In an eight-station indexing table, pawls turn and lock the spindle through this piece. Heights are from the table's underside, in mm.

- Spindle: seat 38.02 from z = 32 to a shoulder at z = 59; key 10 wide, standing 3 proud. A spacer clamps from below at z = 31. No play is allowed.
- Three pawls, 10 thick, work between z = 46.2 and 59.8. The deepest noses reach in to radius 35.8, are 4.9 wide there, and have 2 mm corners. One flat leans 20° from the radius and pushes clockwise, seen from above; the other leans 55° the opposite way.
- Worst forces: 2.3 kN on the pushing flat, 2.8 kN on the other.
- A gear swings round this piece on a bush of 53.94 bore, up to z = 47, and needs oil. The spindle's 3 mm oil hole is at z = 41.5, 155° anticlockwise from the key, seen from above.
- Other pieces sweep past at radius 44.
- The gear and its pawl are pushed on from below, out of sight.
- 300 a year.

Pawl noses press on small flats, so the teeth must be hard. O1 is turned, notched and broached, then hardened, and ground in bore, journal and notches.

Notched disc and journal are one piece. The gear's bush therefore turns about the same centre as the notches, and no joint between them can loosen.

The disc is 84 across, 2 inside the sweep, and stands from z = 47.5 to 59. Its eight notches go down to radius 35, which leaves 0.8 under a nose, so the flats seat before the tip does. Their corners are 2.1 in radius, which a cutter can mill and which makes cracks in hardening less likely.

The journal is 53.9 across, for 0.04 of running play. The keyway leaves 4.2 of wall in it. A 3 mm hole passes the spindle's oil to the bush. The lower edges of the notches have 0.8 chamfers, to lead the unseen pawl in.

The model, in CadQuery:

```python
"""Ratchet. Its upper face lies at z = 0."""

from math import cos, radians, sin
import cadquery as cq


def polar(radius, angle):
    return cq.Vector(radius * cos(radians(angle)), radius * sin(radians(angle)))


LEAD, BLIND_LEAD = 0.5, 0.8  # lead-in chamfers; the larger on what meets out of the fitter's sight
SLIP = 0.04
QUENCH_R = 0.6
OILER_AT = polar(13.5, 155)
RATCHET_SEAT_D = 38
KEY_W = 10
KEY_H = 8
KEY_DEPTH = 5
OIL_CROSS_D = 3
OIL_Z = 41.5
BUSH_BORE = 54
BUSH_PRESS = 0.06
STATIONS, RATCHET_R, ROOT_R, RATCHET_Z, RATCHET_TOP, RATCHET_HUB_Z = 8, 42, 35, 47.5, 59, 31
FACE_WAY, FLANK_WAY, NOTCH_FLOOR = polar(1, 70), polar(1, 145), 3.5
NOTCH_CORNER = 2.1
FACE_FOOT, FLANK_FOOT = cq.Vector(0, ROOT_R), cq.Vector(-NOTCH_FLOOR, ROOT_R)


def led_in_bore(d, length):
    """A bore along +Z with a lead-in at each end."""
    return (
        cq.Workplane("XZ")
        .polyline([(0, 0), (d / 2 + LEAD, 0), (d / 2, LEAD), (d / 2, length - LEAD), (d / 2 + LEAD, length), (0, length)])
        .close()
        .revolve(360, (0, 0, 0), (0, 1, 0))
    )


OIL_WAY = OILER_AT.normalized()
RATCHET_T, RATCHET_L = RATCHET_TOP - RATCHET_Z, RATCHET_TOP - RATCHET_HUB_Z
JOURNAL_D = BUSH_BORE - BUSH_PRESS - SLIP  # the thin bush closes by its interference
KEYWAY_TO = RATCHET_SEAT_D / 2 + KEY_H - KEY_DEPTH + 0.3

notch = (
    cq.Workplane("XY")
    .polyline([FACE_FOOT + FACE_WAY * 16, FLANK_FOOT + FLANK_WAY * 20, FLANK_FOOT, FACE_FOOT])
    .close()
    .extrude(-RATCHET_T)
    .edges("|Z")
    .edges("<Y")
    .fillet(NOTCH_CORNER)
)

journal = (
    cq.Workplane("XY", origin=(0, 0, -RATCHET_T))
    .circle(JOURNAL_D / 2)
    .extrude(RATCHET_T - RATCHET_L)
    .faces("<Z")
    .edges()
    .chamfer(1)
)

keyway = (
    cq.Workplane("XY", origin=(0, 0, -RATCHET_L))
    .box(KEYWAY_TO, KEY_W, RATCHET_L, centered=(False, True, False))
    .edges("|Z and >X")
    .fillet(QUENCH_R)
)

oil_hole = (
    cq.Workplane(cq.Plane(origin=(0, 0, OIL_Z - RATCHET_TOP), xDir=(0, 0, 1), normal=OIL_WAY))
    .circle(OIL_CROSS_D / 2)
    .extrude(BUSH_BORE)
)

ratchet = cq.Workplane("XY").circle(RATCHET_R).extrude(-RATCHET_T)
for station in range(STATIONS):
    ratchet = ratchet.cut(notch.rotate((0, 0, 0), (0, 0, 1), station * 360 / STATIONS))

result = (
    ratchet.faces("<Z")
    .edges()
    .chamfer(BLIND_LEAD)
    .union(journal)
    .edges(cq.selectors.NearestToPointSelector((0, 0, -RATCHET_T)))
    .fillet(QUENCH_R)
    .cut(led_in_bore(RATCHET_SEAT_D, RATCHET_L).translate((0, 0, -RATCHET_L)))
    .cut(keyway)
    .cut(oil_hole)
)
```
